Inside a sealed instrument head we need a carrier for a power supply and a motor driver board. Coordinates are in mm from the head's vertical axis: x to the side wall, y to the rear opening at 87, z up from the room's mid-height.

- Wall: inner face at x = 108. Two M4 screws come through it from outside at y = 52, z = -18 and 37.
- Supply: 51 wide, 78 high, 28 deep, 0.2 kg, facing the rear, centred on x = 39, z = 9. It has two M3 threads, one above the other, 55 apart.
- Driver: 56 × 54 board facing forward, centred on x = 66, z = 10, with M3 holes at 46 × 44.
- In the way: a motor, 56.4 square about the axis, and a round gear cover of radius 46 that ends at z = -47.5, with screw heads up to -46. The ceiling is at z = 63. Stay at x above 0; leads pass in the middle.

Everything must come out through the rear with the driver mounted. The head travels over rough tracks. 60 a year.

Two units back to back and one wall to hang on suggest an angle: one plate across the head and one flange along the wall. In 3 mm 5052 it is cut by laser and bent once, with a 4 mm inside radius. This alloy bends without cracking.

The plate's front face lies at y = 33, 4.8 mm behind the motor. Its lower edge at z = -42 clears the screw heads on the gear cover by 4 mm, and the upper one at z = 50 leaves 13 mm under the ceiling for leads. It ends at x = 6.

The flange turns to the rear and reaches y = 62. Its two 5.4 mm holes take self-clinching nuts, so the wall screws need no spanner inside.

Four 4.2 mm holes take clinched standoffs for the driver. They finish flush behind, which matters because the supply lies over two of them. The supply itself is held by screws through two 3.4 mm holes.

The model, in CadQuery:

```python
"""Supply bracket."""

import cadquery as cq

CLEAR = {2: 2.4, 3: 3.4, 4: 4.5, 5: 5.5, 6: 6.6, 8: 9}
ROOM_HALF = 108
SIDE_SCREW_Y = 52
SIDE_SCREW_Z = (-18, 37)
SHELF_Y, BRACKET_T, BRACKET_BEND, BRACKET_IN, BRACKET_BACK, BRACKET_Z = 33, 3, 4, 6, 62, (-42, 50)
STANDOFF_D = 4.2
CLINCH_D = 5.4
DRIVER_AT = (66, 10)
DRIVER_HOLES = [(x, y) for x in (-23, 23) for y in (-22, 22)]
SUPPLY_AT = (39, 9)
SUPPLY_SCREWS = (-27.5, 27.5)


def bracket():
    """Bends a board bracket for one side wall, with the standoff holes of its driver."""
    knee, face = ROOM_HALF - BRACKET_T - BRACKET_BEND, SHELF_Y + BRACKET_T
    sheet = (
        cq.Workplane("XY", origin=(0, 0, BRACKET_Z[0]))
        .moveTo(BRACKET_IN, SHELF_Y)
        .lineTo(knee, SHELF_Y)
        .tangentArcPoint((ROOM_HALF, face + BRACKET_BEND), relative=False)
        .lineTo(ROOM_HALF, BRACKET_BACK)
        .lineTo(ROOM_HALF - BRACKET_T, BRACKET_BACK)
        .lineTo(ROOM_HALF - BRACKET_T, face + BRACKET_BEND)
        .tangentArcPoint((knee, face), relative=False)
        .lineTo(BRACKET_IN, face)
        .close()
        .extrude(BRACKET_Z[1] - BRACKET_Z[0])
        .edges("|Y and <X")
        .fillet(3)
    )
    side_holes = (
        cq.Workplane("YZ", origin=(ROOM_HALF, 0, 0))
        .pushPoints([(SIDE_SCREW_Y, z) for z in SIDE_SCREW_Z])
        .circle(CLINCH_D / 2)
        .extrude(-BRACKET_T)
    )
    standoff_holes = (
        cq.Workplane("XZ", origin=(DRIVER_AT[0], face, DRIVER_AT[1]))
        .pushPoints(DRIVER_HOLES)
        .circle(STANDOFF_D / 2)
        .extrude(BRACKET_T)
    )
    return sheet.cut(side_holes).cut(standoff_holes)


supply_holes = (
    cq.Workplane("XZ", origin=(SUPPLY_AT[0], SHELF_Y + BRACKET_T, SUPPLY_AT[1]))
    .pushPoints([(0, y) for y in SUPPLY_SCREWS])
    .circle(CLEAR[3] / 2)
    .extrude(BRACKET_T)
)

result = bracket().cut(supply_holes)
```
